- Rear half of a toy robot's left leg, which swings 60° outward; 200,000 a year. Datum: hip axis at the leg's seam; x outward, y back, z up, in mm.
- Front half: 4.5 spigots, 1 long, with screw holes at (0.4, -18.2) and (17.4, -27.4).
- Hip: a 5.7 pivot. The torso's slot ends at y 4.05, with a dome of radius 13.5 behind it.
- Torso's stop lug: radius 5.5 to 11, from 88° to 114° above outward, from y 0.3 to the slot's end.
- Wheels: 22 across on a 2 mm axle at (7.5, -40.5). The rear one ends at y 22.6, its hub at 20.6, the axle at 24.
- Toe cap: rests at y 22 round a 2.3 x 8 screw from behind at (27, -43.6). Its cheek, 16 across at (15, -39.7), leaves the shin room to y 25.6; a twin clasps the front half.
- Loads: 20 N sideways at the toe, 62 from the hip; a 90 N pull on the foot.

Everything here faces the seam or the back, so the half leg is a plain two-plate ABS moulding with 1.5 mm walls.

At the hip it narrows to a disc 22 mm across and 3.8 mm thick that turns in the torso's slot. A window in the disc spans the lug's 26° plus the 60° of swing, with half a degree spare at each end, so the lug stops the leg both ways. A 20 N push at the toe puts 20 × 62 / 8.2 = 151 N on the lug's flank, about 8 MPa. A ring 10.2 mm across is left round the pivot's bore.

A 5 mm boss beside the wheel holds the axle in a blind 2.12 mm bore, which leaves 1.1 mm of wall outside. A second boss under the shin takes the toe cap's screw. It hangs from a web that must hold the 90 N pull. Outward on the cap, that would twist a web 2.3 mm thick from y 0 to 15 by 90 × (22 - 7.5) = 1305 N mm, which is 1305 / (0.3 × 15 × 2.3²) = 55 MPa in shear, and ABS yields at about 23. So the web is 3.5 mm thick at the seam, 3.3 on average, and runs to y 21.5, just short of the cap's seat: 90 × (22 - 10.75) = 1013 N mm, or 1013 / (0.3 × 21.5 × 3.3²) = 14 MPa.

The pull also bends the web where it enters the shin, some 8 mm above the screw, by 90 × 8 = 720 N mm. The shin's 1.5 mm wall alone would take that at 720 / (21.5 × 1.5² / 6) = 89 MPa, and ABS yields at about 40 in tension. So the web goes on inside the shin as a rib, up to the lower screw's tube and back to the rear wall. At 3.3 mm the bending is 720 / (21.5 × 3.3² / 6) = 18 MPa, and with the twist √(18² + 3 × 14²) = 30 MPa. The cap needs no glue, and comes off again with its screw. The rib is about 4 mm thick at the rear wall, which is only 1.5, so it will leave a visible sink there beside the screw well, and it takes some (4 / 1.5)² = 7 times as long to cool as the walls.

The lower screw well leaves the shin at a slant, so its mouth is notched to avoid a feather edge.

The model, in CadQuery:

```python
"""Left leg rear."""

import math
import cadquery as cq

HEEL = (7.5, -40.5)  # wheel axle from the hip
LEG_SWING = 60
LIMB_WALL = 1.5
DRAFT, BOSS_DRAFT = 1, 0.6
SHUT_OFF = 3  # the lean of edges along which the halves of a mould shut on each other
PILOT_D = 1.8
CLEAR_D = 2.6
WELL_D = 5
BOSS_D, TUBE_D, SPIGOT, SEAT_Y = 4.6, 7.4, 1, 2.6
HIP_R = 13.5
HUB_HALF = 3.8
HUB_BOSS_D = 9.1
PIVOT_BORE = 5.85
LEG_STOP = (88, 114)
STOP_PLAY = 0.5
STOP_ROOT_D = 10.2  # the ring that bridges a hub's stop window
THIGH = [(16.8, -6, 3), (16.4, -16.9, 1.2), (-3.2, -23.6, 1.2), (-6.4, -11, 1)]
KNEE = [(15.2, -11.2, 1.5), (16.6, -25.5, 1.5), (-1.2, -32.5, 1.5), (-3.2, -17.2, 1.5)]
SHIN = [(17.6, -19.4, 1.5), (28.2, -32.2, 4), (24, -38.2, 2), (18.6, -38.2, 1), (17.6, -51.4, 8), (-3.4, -51.4, 10.4), (-2.8, -26.6, 1.5)]
LEG_NECK = [(8.6, -2, 1), (14.7, -11.8, 1), (10, -18, 1), (-2, -21.4, 1), (-4.4, -14.6, 1), (-5.6, -5, 1)]
LEG_DEPTHS = dict(thigh=12, knee=10.6, shin=21.3)
FOOT_Y = 4  # shin and foot are centred behind the seam, under the weight of the cells
LEG_HUB_R = 11
LEG_SCREWS = [(0.4, -18.2), (17.4, -27.4)]
WELL_NOTCH, WELL_NOTCH_ANGLE = [(1.9, 20.2, 1.8), (2.3, 30, 0)], 40  # where the lower well leaves the back of the shin
TOE_SCREW, TOE_PAD_Y, TOE_CORE_Y = (27, -43.6), 18, 13
TOE_WEB = [(26, -44.2, 0), (29, -42.4, 0), (23.4, -32.9, 0), (20.4, -34.7, 0)]  # from the toe screw's boss into the shin
TOE_RIB = [(24.4, -41.7, 0), (27.6, -39.8, 0), (20.4, -27.7, 0), (17.3, -29.6, 0)]  # takes the web on to the lower screw's tube
WHEEL_Y = 18.6
WHEEL_DISH = 2
WHEEL_AXLE_L = 40
RUNNING_BORE = 2.12
END_PLAY = 0.2
PILLOW_STEPS = 12  # spans between the sections of a pillow's loft


def sin(a):
    return math.sin(math.radians(a))


def cos(a):
    return math.cos(math.radians(a))


def rect(x0, x1, z0, z1, r=0):
    return [(x0, z0, r), (x1, z0, r), (x1, z1, r), (x0, z1, r)]


def both(half):
    """A symmetric outline from its +x half."""
    return half + [(-x, y, r) for x, y, r in half[::-1] if x]


def roundings(corners, y, inset):
    """For each corner of an outline across Y at y, drawn in by inset: where its arc starts, the corner, and where its arc ends."""
    points = [cq.Vector(x, y, z) for x, z, _ in corners]
    count = len(points)
    sense = math.copysign(1, sum(a.x * b.z - b.x * a.z for a, b in zip(points, points[1:] + points[:1])))
    ways = [(b - a).normalized() for a, b in zip(points, points[1:] + points[:1])]
    inward = [cq.Vector(-w.z, 0, w.x) * sense for w in ways]
    points = [p + (inward[k - 1] + inward[k]) * (inset / (1 + inward[k - 1].dot(inward[k]))) for k, p in enumerate(points)]
    turns = [math.atan2(ways[k].dot(inward[k - 1]), ways[k].dot(ways[k - 1])) for k in range(count)]
    legs = [max(r - math.copysign(1, t) * inset, 0.3) * math.tan(abs(t) / 2) if r else 0 for (_, _, r), t in zip(corners, turns)]
    room = [min(1, 0.98 * (points[(k + 1) % count] - points[k]).Length / max(legs[k] + legs[(k + 1) % count], 1e-9)) for k in range(count)]
    legs = [leg * min(room[k - 1], room[k]) for k, leg in enumerate(legs)]
    return [(p - ways[k - 1] * legs[k], p, p + ways[k] * legs[k]) for k, p in enumerate(points)]


def outline(arcs):
    """The closed wire through the rounded corners."""
    edges = []
    for (start, corner, end), (after, *_) in zip(arcs, arcs[1:] + arcs[:1]):
        if (corner - start).Length > 1e-5:
            edges.append(cq.Edge.makeTangentArc(start, (corner - start).normalized(), end))
        edges.append(cq.Edge.makeLine(end, after))
    return cq.Wire.assembleEdges(edges)


def prism(corners, y0, y1, draft=DRAFT, inset=0):
    """The outline from y0 to y1, narrowing by the draft (widening, if that is negative)."""
    far_inset = inset + abs(y1 - y0) * math.tan(math.radians(draft))
    return cq.Solid.makeLoft([outline(roundings(corners, y0, inset)), outline(roundings(corners, y1, far_inset))], True)


def column(corners, z0, z1, draft=DRAFT, inset=0):
    """A prism along Z; the corners are (x, y, radius)."""
    return prism([(x, -y, r) for x, y, r in corners], z0, z1, draft, inset).rotate(cq.Vector(0, 0, 0), cq.Vector(1, 0, 0), 90)


def peg(at, d, y0, y1, draft=BOSS_DRAFT):
    """A round of diameter d at y0 that narrows toward y1; at is (x, z)."""
    length = abs(y1 - y0)
    start, way = cq.Vector(at[0], y0, at[1]), cq.Vector(0, math.copysign(1, y1 - y0), 0)
    if draft:
        return cq.Solid.makeCone(d / 2, d / 2 - length * math.tan(math.radians(draft)), length, start, way)
    return cq.Solid.makeCylinder(d / 2, length, start, way)


def pillow(corners, depth, edge, wall=0):
    """Half of a limb segment: its outline at the seam, rounding in by edge to a flat face at depth. With wall, the room inside it."""
    depth, edge, lean = depth - wall, edge - 0.8 * wall, 0.03 + 0.005 * wall
    profile = [(depth * s, wall + lean * depth * s + edge * bend) for s, bend in ((-0.1 if wall else 0, 0), (0.62, 0), (0.93, 0.35), (1, 1))]
    rings = [roundings(corners, *level) for level in profile]
    sections = []
    for step in range(PILLOW_STEPS + 1):
        t = step / PILLOW_STEPS
        # the flank follows a cubic Bezier curve through the levels of the profile
        shares = [(1 - t) ** 3, 3 * t * (1 - t) ** 2, 3 * t**2 * (1 - t), t**3]
        arcs = [
            tuple(sum((level[j] * share for level, share in zip(levels, shares)), cq.Vector(0, 0, 0)) for j in range(3))
            for levels in zip(*rings)
        ]
        sections.append(outline(arcs))
    return cq.Solid.makeLoft(sections)


def screw_holes(points):
    """Through a rear shell: the socket for the front shell's spigot, the clearance hole and the well for the head."""
    holes = [peg(at, d, -1, y, 0) for at in points for d, y in ((BOSS_D + 0.1, SPIGOT), (CLEAR_D, SEAT_Y + 1))]
    return holes + [peg(at, WELL_D, SEAT_Y, 36, -BOSS_DRAFT) for at in points]


def wedge(start, end, r, y1, grow=0):
    """A sector about Y from the seam to y1, between two angles above +x."""
    rim = [(r * cos(a), r * sin(a), 0) for a in (start, (start + end) / 2, end)]
    return prism([(0, 0, 0), *rim], -0.5, y1, -BOSS_DRAFT, -grow)


def stop_window(span, swing, r, wall=0):
    sector = wedge(span[0] - swing - STOP_PLAY, span[1] + STOP_PLAY, 1.2 * r, HUB_HALF + 0.5, wall)
    return sector.cut(peg((0, 0), STOP_ROOT_D - wall, -1, 5, BOSS_DRAFT))


def hub_solids(r, neck, wall):
    """The disc that turns between the domes, and its neck to the limb."""
    y0, y1 = -0.5 if wall else 0, HUB_HALF - wall
    return [peg((0, 0), 2 * (r - wall), y0, y1, DRAFT), prism(neck, y0, y1, DRAFT, wall)]


def leg_body(wall=0):
    thigh = pillow(THIGH, LEG_DEPTHS["thigh"], 2.2, wall).cut(peg((0, 0), 2 * (HIP_R + 0.4 + wall), -2, 14, -DRAFT))
    return thigh.fuse(
        pillow(KNEE, LEG_DEPTHS["knee"], 2.2, wall),
        pillow(SHIN, LEG_DEPTHS["shin"] + FOOT_Y, 3.4, wall),
        *hub_solids(LEG_HUB_R, LEG_NECK, wall),
    ).clean()


def wheel_opening():
    x, z = HEEL
    heel = [(x - 14, z - 14, 0), (x + 12.8, z - 14, 0), (x + 12.8, z + 5.4, 0), (x + 7, z + 10.4, 0), (x - 14, z + 10.4, 0)]
    return prism(heel, -1, FOOT_Y + WHEEL_Y + 0.4, SHUT_OFF)


def make_left_leg_rear():
    u, v = LEG_SCREWS[0]
    room = leg_body(LIMB_WALL).cut(
        *[peg(at, TUBE_D, -SPIGOT, 26, -BOSS_DRAFT) for at in LEG_SCREWS],
        prism(rect(u - 7, u - 0.6, v - 3.2, v + 4.6), -0.6, 26, -DRAFT),
        peg((0, 0), HUB_BOSS_D, -1, 5, 0),
        stop_window(LEG_STOP, LEG_SWING, LEG_HUB_R, LIMB_WALL),
        prism(TOE_RIB, -0.6, 26, -BOSS_DRAFT),
    )
    shell = (
        cq.Workplane(obj=leg_body())
        .cut(cq.Workplane(obj=room))
        .cut(cq.Workplane(obj=wheel_opening()))
        # the wheel's axle boss and bore
        .union(cq.Workplane(obj=peg(HEEL, 5, FOOT_Y + WHEEL_Y - WHEEL_DISH + END_PLAY, FOOT_Y + LEG_DEPTHS["shin"] - 0.5, 0)))
        .cut(cq.Workplane(obj=peg(HEEL, RUNNING_BORE, 0, FOOT_Y + WHEEL_AXLE_L / 2 + END_PLAY, 0)))
        # the hip pivot's bore and its lead-in
        .cut(cq.Workplane(obj=peg((0, 0), PIVOT_BORE, -1, 5, 0)))
        .cut(cq.Workplane(obj=peg((0, 0), PIVOT_BORE + 0.6, 0, 0.4, 45)))
    )
    for hole in [*screw_holes(LEG_SCREWS), stop_window(LEG_STOP, LEG_SWING, LEG_HUB_R)]:
        shell = shell.cut(cq.Workplane(obj=hole))

    # the lower well is opened to the side, so that its mouth has no feather edge
    x, z = LEG_SCREWS[1]
    notch = column(both(WELL_NOTCH), 0, WELL_D, 0).moved(cq.Location(cq.Vector(x, 0, z), cq.Vector(0, 1, 0), 90 - WELL_NOTCH_ANGLE))
    shell = shell.cut(cq.Workplane(obj=notch))

    # a boss under the shin takes the foot trim's screw; its web stops just short of the trim's pad
    return (
        shell.union(cq.Workplane(obj=peg(TOE_SCREW, BOSS_D + 0.5, 0, FOOT_Y + TOE_PAD_Y)))
        .union(cq.Workplane(obj=prism(TOE_WEB, 0, FOOT_Y + TOE_PAD_Y - 0.5, BOSS_DRAFT)))
        .cut(cq.Workplane(obj=peg(TOE_SCREW, PILOT_D + 0.1, FOOT_Y + TOE_PAD_Y + 1, TOE_CORE_Y + 1.4)))
        .cut(cq.Workplane(obj=peg(TOE_SCREW, 2.3, -1, TOE_CORE_Y)))
    )


result = make_left_leg_rear()
```
